Lifting carriage of the robot's spray head: your part is the crosspiece that an actuator moves up and down by 45 mm. From the actuator's axis, x outward and y rearward, in mm:

- The actuator's rod stands on top at the origin, M5 thread.
- Two 10 mm guide rods stand on top at x = ±35, y = 36, with M5 threads in their ends.
- Two cheeks, 8 mm thick, hang below at x = -89 and 129. Each has M4 threads at y = -27 and -4, and a 3 mm dowel at y = -15.5. A rod lower down already fixes the distance between the cheeks, give or take some tenths.

With the carriage raised, 10 mm remain between the cheeks' tops and the bushes above. If one disc catches, the full 250 N may come on one cheek, acting at y = -176. Paint mist gets in. 300 a year.

Everything bolts to two parallel faces, so a flat plate is enough: 6061, 8 mm thick, which fits the 10 mm of height. The laser cuts the outline, a 226 × 36 mm beam with a tongue at the back for the guide rods; the mill cuts the holes.

The worst case is 250 N on the outer cheek. Where the beam leaves the tongue, 82 mm away, that bends its 36 × 8 mm with 53 MPa. Acting 160 mm ahead, it also twists it with 59 MPa. Together that is 115 MPa, which 6061-T6 stands.

The guide rods stand in 10 mm seats, 3 mm deep, and are drawn down by screws from below, so the seats place them.

Two round dowel holes would fight the rod that already spaces the cheeks. So only the outer dowel has a round hole. The inner one stands in a slot along x, and the screws there have 4.8 mm holes, 0.4 mm free each way.

The model, in CadQuery:

```python
"""Bridge. The lifting carriage's crosspiece. The actuator's axis lies at x = -20, y = 192; z = 0 is the underside, which bears on the cheeks.
The rod lower down sets the cheeks' distance, so only the outer dowel stands in a round hole."""

import cadquery as cq

ARM_Y = 228
LIFT_X = -20
LIFT_Y = 192
RODS_X = (LIFT_X - 35, LIFT_X + 35)
ROD_D = 10
ROD_SEAT = 3
DOWEL_SLIP = 0.03
DOWEL_SLOT, WIDE_CLEAR = (4, 3.1), 4.8  # the bridge's inner end leaves the cheek 0.4 each way along x
SCREW_Y = 151
CHEEK_X = 105
CHEEK_T = 8
CHEEK_Y = (-11, 43)
CHEEK_HOLES = (14, 37)
BRIDGE_T = 8
CLEAR = {3: 3.4, 4: 4.5, 5: 5.5, 6: 6.6, 8: 9}

BRIDGE_SCREWS, BRIDGE_DOWELS = ([(s * (CHEEK_X + CHEEK_T / 2), SCREW_Y + y) for s in (-1, 1) for y in ys] for ys in (CHEEK_HOLES, [sum(CHEEK_HOLES) / 2]))

end, front, back, tongue = CHEEK_X + CHEEK_T, SCREW_Y + 7, SCREW_Y + CHEEK_Y[1], (RODS_X[0] - 12, RODS_X[1] + 12)
rods = [(x, ARM_Y) for x in RODS_X]

bridge = (
    cq.Workplane("XY")
    .polyline([(-end, front), (end, front), (end, back), (tongue[1], back), (tongue[1], ARM_Y + 11), (tongue[0], ARM_Y + 11), (tongue[0], back), (-end, back)])
    .close()
    .extrude(BRIDGE_T)
    .edges("|Z")
    .filter(lambda e: abs(e.Center().x) < end - 1)
    .fillet(9)
)
bridge = (
    bridge.faces(">Z").workplane(origin=(0, 0, 0))
    .pushPoints(rods).cboreHole(CLEAR[5], ROD_D, ROD_SEAT)
    .pushPoints([(LIFT_X, LIFT_Y)]).hole(CLEAR[5])
    .pushPoints(BRIDGE_SCREWS[2:]).hole(CLEAR[4])
    .pushPoints(BRIDGE_DOWELS[1:]).hole(3 + DOWEL_SLIP)
    .pushPoints(BRIDGE_SCREWS[:2]).hole(WIDE_CLEAR)
    .pushPoints(BRIDGE_DOWELS[:1]).slot2D(*DOWEL_SLOT).cutBlind(-BRIDGE_T)
)

result = bridge
```
